A microscope's condenser carrier slides up and down on two of these rods, which hang from the stage base. Taking the base's underside as datum, the base is 6 mm thick with an M4 hole for each rod, and the stage plate slides past 6.5 mm above the datum. The carrier is 17.5 mm high, touches the underside when raised, and must stop after 10 mm of descent; it has one reamed 5 mm hole, which guides it, and one 5.2 mm hole, which only keeps it from turning. Forcing the condenser knob drives the carrier down with 27 N at a rack 12.3 mm from the guiding rod. The rods are greased and work at 5 to 40 °C. Each microscope takes two, so 8,000 a year.

Guide, fixing and lower stop are turned as one piece. The 4.95 mm rod runs with 0.05 mm play in the reamed hole, and its 27.5 mm length is the carrier's 17.5 mm plus 10 mm of travel. A 7.5 mm head then stops the carrier.

The M4 thread is thinner than the rod, so the rod can be pushed up through the carrier and screwed into the base from below. Its end lies 5.5 mm up, inside the 6 mm base and clear of the moving stage. A 3 mm relief under the thread lets the shoulder seat squarely, which sets the rod upright. The head is knurled for tightening.

At the stop, 27 N acting 12.3 mm aside gives 330 N mm. Even if the 3 mm neck took all of it, the stress would be 330/2.65 = 125 MPa. Free-cutting steel carries that and turns quickly at 8,000 a year; blackening and grease keep rust off without changing the fit.

CAD program (OpenSCAD, mm):

```openscad
// Guide rod.

$fn = 96;

BED_Z = [-16.5, -10.5];
CARRIER_Z = -34;
CONDENSER_DROP = 10;
eps = 0.01;

end = CARRIER_Z - CONDENSER_DROP - BED_Z[0];

// Revolves a section of [diameter, z] corners about z.
module turn(profile) {
    rotate_extrude()
        polygon([for (c = profile) [c[0] / 2, c[1]]]);
}

// V-grooves along z, to be cut from a cylinder of diameter d.
module knurl(d, z0, z1, count, depth = 0.25) {
    for (i = [0 : count - 1])
        rotate([0, 0, (2 * i + 1) * 180 / count])
            translate([d / 2, 0, z0 - eps])
                linear_extrude(z1 - z0 + 2 * eps)
                    circle(r = depth, $fn = 4);
}

difference() {
    turn([
        [0, 5.5], [4, 5.5], [4, 1.2], [3, 1.2], [3, 0], [4.95, 0],
        [4.95, end], [7.5, end], [7.5, end - 3], [0, end - 3]
    ]);
    knurl(7.5, end - 3, end, 20);
}
```
